A hollow steel tube runs down the turning axis of a palletizing robot, and the robot's leads pass up through it. This part lines each mouth of that tube.

- The tube's bore is 70 mm, with a 1 mm chamfer at the mouth. Its lower end is 75 mm outside and is pushed through a rubber lip seal at assembly, with this part already in place, so nothing may stand out beyond 75 mm.
- Nine leads and an air hose lie in a ring with their centres on a 46 mm circle. The thickest is 12 mm.
- The robot swings 145° each way. The leads twist and slide a little in the mouth and bend away just outside it.
- It must stay put without screws. Gear grease may reach it.
- 300 are needed a year.

The leads fill a circle of 46 + 12 = 58 mm, so I bore the guide to 62 and leave 2 mm all round. They rub here at every swing, which calls for a material that is smooth, needs no oil and doesn't mind grease. Acetal does that, and at 300 a year it is turned from tube, with no mould to pay for.

The body is 70.4 mm outside, a firm press in the 70 mm bore, and tapers to 69 at its end so that it starts easily. It goes 15 mm deep. A collar 5 mm thick stops it on the tube's end. At 75 mm across, the collar is flush with the tube and slips through the seal with it.

The lower mouth sets the press, for there the guide hangs with its collar down. Acetal shrinks by about 0.1 mm per metre and °C more than steel, which is 0.007 mm per °C on 70 mm. A light press of 0.1 mm would thus be gone after 14 °C of cooling, and sooner once the acetal has crept; the guide could then drop out and leave the leads on the tube's steel edge. So I give it 0.4 mm. Even with half of that press lost to creep, 0.2 mm is left, enough for 28 °C of cooling. The bore closes by about 0.4 mm, and the leads keep 1.8 mm all round.

Toward the outside the bore opens from 62 to 65 and then to 71 mm, so the leads bend over a flare and not over an edge. The inner end has a 1 mm chamfer.

The model, in build123d:

```python
"""Cable guide."""

from build123d import *

LEAD_IN = 1  # chamfer at the bore's inner end
CABLE_TUBE_D = 80
CABLE_TUBE_BORE = 70
SEAL_ENTRY_D = CABLE_TUBE_D - 5
GUIDE_BORE, GUIDE_LENGTH, GUIDE_COLLAR = 62, 15, (SEAL_ENTRY_D, 5)
GUIDE_PRESS = 0.4  # on the diameter; it outlasts creep and cold


def polygon(points, plane=Plane.XY):
    with BuildSketch(plane) as sketch:
        with BuildLine():
            Polyline(*points, close=True)
        make_face()
    return sketch.sketch


def half_section(outside, inside=None):
    """Outside and inside run from below to above, as (diameter, z)."""
    inside = inside or [(0, outside[0][1]), (0, outside[-1][1])]
    return polygon([(d / 2, z) for d, z in outside + inside[::-1]], Plane.XZ)


GUIDE_OUTSIDE = [(CABLE_TUBE_BORE - 1, -GUIDE_LENGTH), (CABLE_TUBE_BORE + GUIDE_PRESS, 2 - GUIDE_LENGTH), (CABLE_TUBE_BORE + GUIDE_PRESS, 0), (GUIDE_COLLAR[0], 0), GUIDE_COLLAR]
GUIDE_INSIDE = [(GUIDE_BORE + 2 * LEAD_IN, -GUIDE_LENGTH), (GUIDE_BORE, LEAD_IN - GUIDE_LENGTH), (GUIDE_BORE, -3), (GUIDE_BORE + 3, 2), (GUIDE_BORE + 9, GUIDE_COLLAR[1])]

with BuildPart() as guide:
    revolve(half_section(GUIDE_OUTSIDE, GUIDE_INSIDE), Axis.Z)

result = guide.part
```
